On a pipetting robot's deck, each microplate sits on a raised support. This part goes on top of the support and holds the plate in place. Origin: centre of the support's top face.
- Plate: 127.76 x 85.48 mm, up to 0.5 kg, set down from above by a gripper that may be slightly off.
- Sideways play of the plate: no more than 0.5 mm in total in either direction.
- Gripper fingers, 18 mm wide, take the plate at the middle of both long sides. Nothing may stand in their way there.
- Support: 132 x 90 mm, with two M4 screw ports at x ±52, y 0. Nothing may stick up under the plate.
- Neighbouring places lie 144 mm away in x and 100 mm in y, and carry the same load.
- Wiped with 70% ethanol.
- 1,800 a year.

The plate needs a close fit, an easy way in and free long sides. I make the pocket 128.2 x 85.9 mm, which leaves 0.44 and 0.42 mm of play.

A closed rim would block the fingers, so eight separate clips stand round the plate, two on each side. They are 12 mm long, 3.5 mm thick and 6 mm high. On the long sides they leave 88 mm free in the middle. A 1 mm chamfer on their inner top edges leads the plate in.

The base is 4 mm thick, enough to sink two M4 countersunk heads below the plate. Outside it measures 135.2 x 92.9 mm, so 8.8 and 7.1 mm stay free to the next nests.

It is milled from 6061-T6 aluminium, from both sides, and anodised against the ethanol. Milling holds the pocket's size without a tool.

The model, in CadQuery:

```python
"""Nest."""

import cadquery as cq

PIN_PITCH = 52
NEST_L, NEST_W, NEST_T, NEST_CLIP = 128.2, 85.9, 4, 6  # takes an ANSI/SLAS microplate of 127.76 x 85.48
NEST_RIM, CLIP_L, NEST_LEAD_IN = 3.5, 12, 1
SCREW_D, CLEARANCE = 4, 4.5

top = NEST_T + NEST_CLIP

nest = (
    cq.Workplane("XY")
    .rect(NEST_L + 2 * NEST_RIM, NEST_W + 2 * NEST_RIM)
    .extrude(NEST_T)
    .edges("|Z")
    .fillet(2)
)

# eight clips that stand round the plate
clips = cq.Workplane("XY", origin=(0, 0, NEST_T))
long_side_clips = (
    clips.rarray(NEST_L - 2 * (CLIP_L + 2), NEST_W + NEST_RIM, 2, 2)
    .rect(CLIP_L, NEST_RIM)
    .extrude(NEST_CLIP)
)
short_side_clips = (
    clips.rarray(NEST_L + NEST_RIM, NEST_W - 2 * (CLIP_L + 2), 2, 2)
    .rect(NEST_RIM, CLIP_L)
    .extrude(NEST_CLIP)
)
nest = nest.union(long_side_clips).union(short_side_clips)

nest = (
    nest.copyWorkplane(cq.Workplane("XY", origin=(0, 0, NEST_T)))
    .pushPoints([(-PIN_PITCH, 0), (PIN_PITCH, 0)])
    .cskHole(CLEARANCE, 2 * 1.12 * SCREW_D, 90)
)

# leads the plate in
lead_in = (
    cq.Workplane("XY", origin=(0, 0, top - NEST_LEAD_IN))
    .rect(NEST_L, NEST_W)
    .extrude(NEST_LEAD_IN, taper=-45)
)

result = nest.cut(lead_in)
```
